- Cools a quadcopter's motor controller from below; about 20 W at lasting load. 3,000 a year.
- Datum: centre of the board stack, x along the airflow; z from the deck's top face, mm.
- Four M3 screws on a 30.5 square pass through. Round each, a nut 6 across stands 1.5 above the deck and can carry the sink.
- Soft grommets, 5.5 across, stand on the sink at z 3 and carry the board, whose underside is at z 5.7.
- Hot transistors, 1 high, hang under the board in two rows: y 7 to 12 on each side, 34 long.
- Each row presses on a thermal pad, 0.8 thick when squeezed, 6 W/mK.
- Air flows from the nose, along x.

Everything here runs along the airflow, so one extruded profile does it: 6063-T6, sawn to 37 mm, drilled and anodised.

Ears 1.5 mm thick rest on the nuts and carry the grommets at z 3. Two raised lands, 5 mm wide, meet the transistor rows. Their height follows from the stack: 5.7 - 1 - 0.8 = 3.9, so they stand 0.9 mm above the ears. Through two 34 × 5 mm pads, 20 W costs about 8 K.

Between the ears the web thins to 1 mm, to leave depth for fins. Eleven fins, 1 mm thick at 2.3 mm pitch, reach down to 0.2 mm above the deck. The outer ones clear the nuts by 0.25 mm. Four 3.2 mm holes pass the screws. The fins are only 1.8 mm deep, so the temperature needs a test in moving air.

CAD program (CadQuery, mm):

```python
"""Heat sink. Lies under the speed controller, with its fins along the air that comes in at the nose; z = 0 is the underside of its ears."""

import cadquery as cq

BUMPER_H = 5
CLAMP_T = 3
ARM_T = 7
DECK_T = 3
CLAMP_Z = BUMPER_H
ARM_Z = CLAMP_Z + CLAMP_T
DECK_Z = ARM_Z + ARM_T
BAY_Z = DECK_Z + DECK_T
M3_CLEAR = 3.2
PRESS_NUT_H = 1.5
STACK_PITCH = 30.5
BOARD_W = 37
FET_H = 1
GROMMET_FLANGE = 2.7
SINK_Z, SINK_EAR, SINK_WALL = BAY_Z + PRESS_NUT_H, 1.5, 1  # the heat sink's ears lie on the press nuts, under the grommets
FINS, FIN_PITCH, FIN_CLEAR = 11, 2.3, 0.2
THERMAL_YS = (7, 12)
THERMAL_T = 1
THERMAL_SQUEEZE = 0.2
STACK_Z = SINK_Z + SINK_EAR
ESC_Z = STACK_Z + GROMMET_FLANGE
THERMAL_Z = ESC_Z - FET_H - THERMAL_T + THERMAL_SQUEEZE


def both_sides(*points):
    return [(x, side * y) for x, y in points for side in (-1, 1)]


STACK_POINTS = both_sides((-STACK_PITCH / 2, STACK_PITCH / 2), (STACK_PITCH / 2, STACK_PITCH / 2))

fin_edge = (FINS - 1) * FIN_PITCH / 2
top = cq.Workplane("XY", origin=(0, 0, SINK_EAR))

plate = top.rect(BOARD_W, BOARD_W).extrude(-SINK_EAR)
recess = (
    cq.Workplane("XY", origin=(0, 0, SINK_EAR - SINK_WALL))
    .rect(BOARD_W, 2 * fin_edge)
    .extrude(-SINK_EAR)
)
fins = (
    cq.Workplane("XY", origin=(0, 0, SINK_EAR))
    .rarray(1, FIN_PITCH, 1, FINS)
    .rect(BOARD_W, SINK_WALL)
    .extrude(-(STACK_Z - BAY_Z - FIN_CLEAR))
)
pads = (
    cq.Workplane("XY", origin=(0, 0, SINK_EAR))
    .rarray(1, sum(THERMAL_YS), 1, 2)
    .rect(BOARD_W, THERMAL_YS[1] - THERMAL_YS[0])
    .extrude(THERMAL_Z - STACK_Z)
)
holes = cq.Workplane("XY").pushPoints(STACK_POINTS).circle(M3_CLEAR / 2).extrude(SINK_EAR)

sink = plate.cut(recess).union(fins).union(pads).edges("|X").fillet(0.4)

result = sink.cut(holes)
```
